- Job: the long spring of a prosthetic foot, from the toes to the leg connector. It stores energy in each step.
- Datum: x = 0 on the leg's axis at z = 163, positive toward the heel; z = 0 on the floor.
- Leg connector: clamps on a flat front face, 23 mm behind the axis and leaning back 3.3°. The face's top is level with z = 163 on the axis, square to it. Two M8 bolts pass 16 and 42 mm below the top.
- Heel spring: bolts underneath on a flat 48 mm long, rising rearward at 14.5° from x = -84.7, z = 9. Two M6 bolts stand 16 mm behind its front end, at y = ±19.
- A 5 mm sole goes under the toes; the ball touches the floor at x = -116.
- Room in the cover: forward to x = -148, 82 mm wide.
- Load at x = -132, up and back at 23° to the vertical: 1,330 N for 2 million cycles, 2,240 N proof, 4,480 N once.
- The inner and outer toes must settle on a 5° side slope.
- 2,000 a year.

The spring must store energy in each step and still survive 4,480 N. Carbon/epoxy prepreg suits that, with most plies along the spring. All curvature lies in the side view, so a plain panel can be cured in a heated press, then drilled, milled to outline and slit.

Thickness follows the moment: 5 mm at the toe, 7 mm on the joint's flat, 11 mm in the shank. The worst section lies about 10 mm behind the flat, where 2,240 N × 86 mm / (71 × 7.2² / 6) gives about 315 MPa. That doubles to 630 MPa at the ultimate load, against 800 MPa assumed for the laminate.

Wide arcs lead into an ankle bend of 46 mm inner radius. A 2.5 mm split lets each toe bend by itself. It ends in the lower M8 hole, where the connector clamps the laminate. The long edges are rounded to 1.5 mm.

The model, in FreeCAD:

```python
"""Main spring."""

import math
import FreeCAD as App
import Part
from FreeCAD import Vector

pad_t = 5  # rubber sole under the toes
ball_x = -116  # where the forefoot touches the floor
toe_r, toe_lift = 125, 14
toe_t, land_t, shank_t = 5, 7, 11
land_slope, land_length = 14.5, 48  # the flat on which the two springs are bolted together
instep_r, instep_slope = 105, 41  # upper face
arch_r, arch_slope = 165, 29  # lower face
shank_x, shank_top = 23, 163
heel_rise = 10  # on a shoe's heel of this height the shank and the leg's axis stand upright; on a level floor they lean back
heel_t = 7
heel_sole = (68, 17.5, 95)
main_plan = [(-76, 0), (-73, 14), (-64, 26), (-48, 35), (-16, 39), (24, 38), (70, 34), (125, 28), (170, 24), (220, 22)]
edge_r, slot_w = 1.5, 2.5
bolt_along, bolt_y = 16, 19
heel_hole_d = 6.6
shank_bolts_z, shank_bolt_gap = -29, 26  # midway between the two bolts
shank_bolt_heights = [shank_bolts_z + shank_bolt_gap / 2, shank_bolts_z - shank_bolt_gap / 2]
shank_hole_d = 9


def sin(degrees):
    return math.sin(math.radians(degrees))


def cos(degrees):
    return math.cos(math.radians(degrees))


def way(slope):
    """A direction in the side view."""
    return Vector(cos(slope), 0, sin(slope))


def line(start, end):
    return Part.LineSegment(start, end).toShape()


def end_of(edge):
    return edge.valueAt(edge.LastParameter)


def bend(start, slope, radius, to_slope):
    """An arc in the side view that turns from one slope to another."""
    side = 90 if to_slope > slope else -90
    centre = start + way(slope + side) * radius
    middle, end = [centre - way(a + side) * radius for a in ((slope + to_slope) / 2, to_slope)]
    return Part.Arc(start, middle, end).toShape()


along, across = way(land_slope), way(land_slope + 90)
toe_centre = Vector(ball_x, 0, pad_t + toe_r)
land = toe_centre - across * toe_r  # front end of the flat, on the main spring's lower face
toe_tip = toe_centre - way(90 - toe_lift) * toe_r


def heel_touch(depth, arch_radius, drop, runner_radius):
    """Where the heel spring's lower face touches the floor: behind the flat at that depth under the joint, the arch and a straight fall."""
    arch_end = end_of(bend(land - across * depth + along * land_length, land_slope, arch_radius, -drop))
    runner_z = runner_radius * (1 - cos(drop))
    fall_end = arch_end + way(-drop) * ((arch_end.z - runner_z) / sin(drop))
    return fall_end.x + runner_radius * sin(drop)


runner_x = heel_touch(heel_t, *heel_sole)  # where the heel touches the floor
lean = math.degrees(math.asin(heel_rise / (runner_x - ball_x)))
shank = App.Placement(Vector(0, 0, shank_top), App.Rotation(Vector(0, 1, 0), lean))  # lies on the shank's top; its z is the leg's axis


def rise(start, radius, slope, x):
    """One face of the main spring from the flat upward: the flat, a wide arc, the ankle bend and the shank, x behind the leg's axis."""
    flat = line(start, start + along * land_length)
    wide = bend(end_of(flat), land_slope, radius, slope)
    ankle_r = (x - shank.inverse().multVec(end_of(wide)).x) / (1 - sin(slope + lean))
    ankle = bend(end_of(wide), slope, ankle_r, 90 - lean)
    return [flat, wide, ankle, line(end_of(ankle), shank.multVec(Vector(x, 0, 0)))]


def toe_top(start, end):
    """The arc over the toes that runs on smoothly into the flat at its end."""
    chord = start - end
    radius = chord.dot(chord) / (2 * chord.dot(across))
    centre = end + across * radius
    middle = centre + ((start + end) * 0.5 - centre).normalize() * radius
    return Part.Arc(start, middle, end).toShape()


toe_tip_top = toe_tip + way(90 - toe_lift) * toe_t
main_lower = [bend(toe_tip, -toe_lift, toe_r, land_slope), *rise(land, arch_r, arch_slope, shank_x + shank_t)]
main_upper = [toe_top(toe_tip_top, land + across * land_t), *rise(land + across * land_t, instep_r, instep_slope, shank_x)]


def station(face, s):
    """The place on the spring's lower face, s behind the heel bolts, and the direction up through the spring."""
    run = s + bolt_along + face[0].Length
    for edge in face[:-1]:
        if run <= edge.Length:
            break
        run -= edge.Length
    else:
        edge = face[-1]  # straight, and runs on past its end
    u = edge.FirstParameter + run / edge.Length * (edge.LastParameter - edge.FirstParameter)
    return edge.valueAt(u), edge.tangentAt(u).cross(Vector(0, 1, 0))


def outline(plan):
    """A spring's outline as laid flat, from one side round its end to the other."""
    curve = Part.BSplineCurve()
    curve.interpolate([Vector(s, -y, 0) for s, y in plan[:0:-1]] + [Vector(s, y, 0) for s, y in plan])
    return curve.toShape()


def flank(face, plan, steps=120):
    """The edge of a spring, square to its lower face."""
    points = outline(plan).discretize(Number=steps + 1)
    stations = [station(face, p.x) for p in points]
    rails = []
    for height in (-1.5 * pad_t, 1.2 * shank_t):
        rail = Part.BSplineCurve()
        rail.interpolate(
            Points=[at + up * height + Vector(0, p.y, 0) for p, (at, up) in zip(points, stations)],
            Parameters=[float(k) for k in range(steps + 1)],
        )
        rails.append(rail.toShape())
    return Part.makeRuledSurface(*rails)


def side_view(lower, upper):
    """The face between a spring's lower and upper side."""
    top = line(end_of(lower[-1]), end_of(upper[-1]))
    toe = line(upper[0].valueAt(upper[0].FirstParameter), lower[0].valueAt(lower[0].FirstParameter))
    return Part.Face(Part.Wire([*lower, top, *reversed(upper), toe]))


def leaf(lower, upper, plan):
    """A spring cut to its outline, with both edges rounded."""
    half_width = max(y for s, y in plan) + 10
    block = side_view(lower, upper).translated(Vector(0, -half_width, 0)).extrude(Vector(0, 2 * half_width, 0))
    pieces = block.generalFuse([flank(lower, plan)])[0].Solids
    inside = land + along * bolt_along + across * (land_t / 2)
    spring = [piece for piece in pieces if piece.isInside(inside, 0.001, False)][0]
    sides = [e for f in spring.Faces if isinstance(f.Surface, Part.BSplineSurface) for e in f.Edges]
    # all but the two edges at the shank's top
    return spring.makeFillet(edge_r, [e for e in sides if shank.inverse().multVec(e.CenterOfMass).z < -0.1])


def slot():
    """The lengthwise split."""
    # ends in the lower bolt's hole, inside the clamp
    kerf = Part.makeBox(300, slot_w, 200, Vector(-200, -slot_w / 2, shank_bolt_heights[1] - 200))
    return kerf.transformed(shank.toMatrix())


heel_holes = [
    Part.makeCylinder(heel_hole_d / 2, 2 * land_t, land + along * bolt_along + across * land_t + Vector(0, y, 0), across * -1)
    for y in (-bolt_y, bolt_y)
]
shank_holes = [
    Part.makeCylinder(shank_hole_d / 2, 2 * shank_t, shank.multVec(Vector(shank_x + shank_t, 0, z)), way(180 - lean))
    for z in shank_bolt_heights
]

spring = leaf(main_lower, main_upper, main_plan)
spring = spring.cut(slot())
for hole in heel_holes + shank_holes:
    spring = spring.cut(hole)

result = spring
Part.show(result)
```
